- Fixed to the side of a cabinet door, it gives a latch's hook something to pull on.
- Datum: midpoint between two M3 threaded inserts, 11 mm apart up the door, in a flat plastic seat.
- The seat extends 17 mm forward and 8 mm rearward of the datum.
- The hook pulls rearward, nearly parallel to the seat, at a point 12.5 mm forward and 5.5 mm out from it. Its leg, 1.2 mm thick, must pass under that point down to the seat, and must not slip off.
- Room: the hook's web passes 7 mm above the seat there, and its flanges are 25.6 mm apart.
- Pull: 45 N when shut, 55 N as the latch closes, 110 N if one latch draws the door alone.
- Wiped with water; fingers touch it.
- 6,000 a year.

A bent strip does the job: a plate on the seat, and a lip that leans forward over the hook's leg. Stainless steel 304, 1.2 mm thick, needs no plating, and at 6,000 a year it is blanked and bent in a press.

- The lip rises at 40° and is 8.5 mm long, so its tip stands 5.5 mm out, where the hook pulls. Because it leans toward the front, the pull draws the hook down into it.
- It is 23 mm wide, and so passes between the hook's flanges with 1.3 mm a side.
- At 110 N, acting 4.9 mm above the plate's middle, the plate carries 540 N mm. It is weakest across the screw holes, where 16.2 mm of width are left: 540 / (16.2 x 1.2² / 6) = 139 MPa, about two thirds of the steel's yield stress.
- The plate runs 5 mm behind the screws, and bears there against tipping. The holes are 3.4 mm; the outer corners are rounded for fingers.

The part in build123d (millimetres):

```python
"""Keeper. Origin on the seat, where the lip's underside would meet it."""

from math import radians, tan
from build123d import *

SCREW_HOLE = 3.4
SHEET, BEND_R = 1.2, 1.2
BEND_OUT = SHEET + BEND_R
KEEPER_W = 23
LATCH_PITCH = 11
KEEPER_L, KEEPER_R, KEEPER_SCREW, LIP_L, LIP_ANGLE = 11, 1.5, 6, 8.5, 40
KEEPER_SETBACK = BEND_OUT * tan(radians(LIP_ANGLE / 2))

with BuildPart() as keeper:
    with BuildSketch(Plane.XZ):
        with BuildLine():
            plate = Line((KEEPER_L, SHEET / 2), (KEEPER_SETBACK, SHEET / 2))
            bend = JernArc(plate @ 1, plate % 1, BEND_R + SHEET / 2, -LIP_ANGLE)
            PolarLine(bend @ 1, LIP_L - KEEPER_SETBACK, 180 - LIP_ANGLE)
        trace(line_width=SHEET)
    extrude(amount=KEEPER_W / 2, both=True)
    ends = keeper.faces().sort_by(Axis.X)
    fillet([e for f in (ends[0], ends[-1]) for e in f.edges().sort_by(SortBy.LENGTH)[:2]], KEEPER_R)
    with Locations([(KEEPER_SCREW, s * LATCH_PITCH / 2) for s in (-1, 1)]):
        Hole(SCREW_HOLE / 2)

result = keeper.part
```
